Staff in gloves open this cap to fill a robot's peroxide tank. It closes the filling neck and covers the screws around it.

Datum: the top of the dome, flat out to 59 mm radius and falling slightly beyond.

- The neck has an M44 x 2 outside thread and ends 17 mm above the datum.
- A silicone seal, 32 x 42 x 7 mm, belongs between the neck's end and the cap. It wants 1 mm of squeeze when the cap is down.
- Three screw heads, 8 mm across and 3.5 mm high, sit on a 28.5 mm radius.
- Mist outlets begin at 97 mm radius.

The tank empties slowly while it works and must not draw a vacuum. Expect wiping, UV-C and 300 caps a year.

Gloves call for something big to grip, so the cap is 140 mm across and 28 mm high, with a 5 mm radius on its top edge. That stays 27 mm inside the mist outlets.

It is polypropylene for the peroxide, turned from a billet. Most of the cap is solid, more than 20 mm thick, and would sink and warp in a mould; coring it out for 300 a year isn't worth a tool.

Underneath, a recess 72 mm across and 5 mm deep clears the screw heads. The M44 x 2 thread runs from there to 18 mm up. Above it is a pocket for the seal, with its roof at 23 mm. The neck ends at 17 mm, so 6 mm remains for the 7 mm seal. The cap comes to rest on the dome just as the seal is squeezed by 1 mm, so nobody can overtighten it.

A 2 mm hole through the middle lets air in as the liquid goes. How long the bare polypropylene stands stray UV-C is to be tested.

CAD program (build123d, mm):

```python
"""Cap. Filler cap, M44 x 2, vented."""

import math
from build123d import *

DOME_TOP, TOP_Z, CAP_R = 1812, 1840, 70
HANGING = (Align.CENTER, Align.CENTER, Align.MAX)
FILLER_SPIGOT = 44
FILLER_PITCH = 2
FILLER_TOP = 1829


def sin(angle):
    return math.sin(math.radians(angle))


def tan(angle):
    return math.tan(math.radians(angle))


def outline(corners):
    """The face inside these corners, each rounded or chamfered."""
    points, bends = [Vector(*c[:2]) for c in corners], []
    for before, at, after, corner in zip(points[-1:] + points, points, points[1:] + points[:1], corners):
        radius = corner[2] if len(corner) > 2 else 0
        u, v = (before - at).normalized(), (after - at).normalized()
        half = u.get_angle(v) / 2
        if radius > 0:
            bends.append((at + u * (radius / tan(half)), at + (u + v).normalized() * (radius / sin(half) - radius), at + v * (radius / tan(half))))
        else:
            bends += [(at - u * radius,), (at - v * radius,)]
    edges = []
    for bend, following in zip(bends, bends[1:] + bends[:1]):
        if len(bend) == 3:
            edges.append(Edge.make_three_point_arc(*bend))
        if (following[0] - bend[-1]).length > 1e-6:
            edges.append(Edge.make_line(bend[-1], following[0]))
    face = Face(Wire(edges))
    return face if face.normal_at().Z > 0 else -face


def turned(face):
    """That half section, (radius, height), revolved about z."""
    return Solid.revolve(Plane.XZ * face, 360, Axis.Z)


def drill(places, d, depth=None):
    """Holes from these places along their -z, in the part that is being built; through, if no depth is given."""
    with Locations(*places):
        if depth:
            Cylinder(d / 2, depth, align=HANGING, mode=Mode.SUBTRACT)
        else:
            Hole(d / 2)


high, thread = TOP_Z - DOME_TOP, FILLER_TOP - DOME_TOP + 1
core = FILLER_SPIGOT / 2 - 0.55 * FILLER_PITCH
with BuildPart() as cap:
    add(turned(outline([(36, 0, -0.5), (CAP_R, 0, -0.5), (CAP_R, high, 5), (0, high), (0, thread + 5), (core, thread + 5), (core, thread), (FILLER_SPIGOT / 2, thread), (FILLER_SPIGOT / 2, 5), (36, 5)])))
    drill([(0, 0, high)], 2, 6)

result = cap.part
```
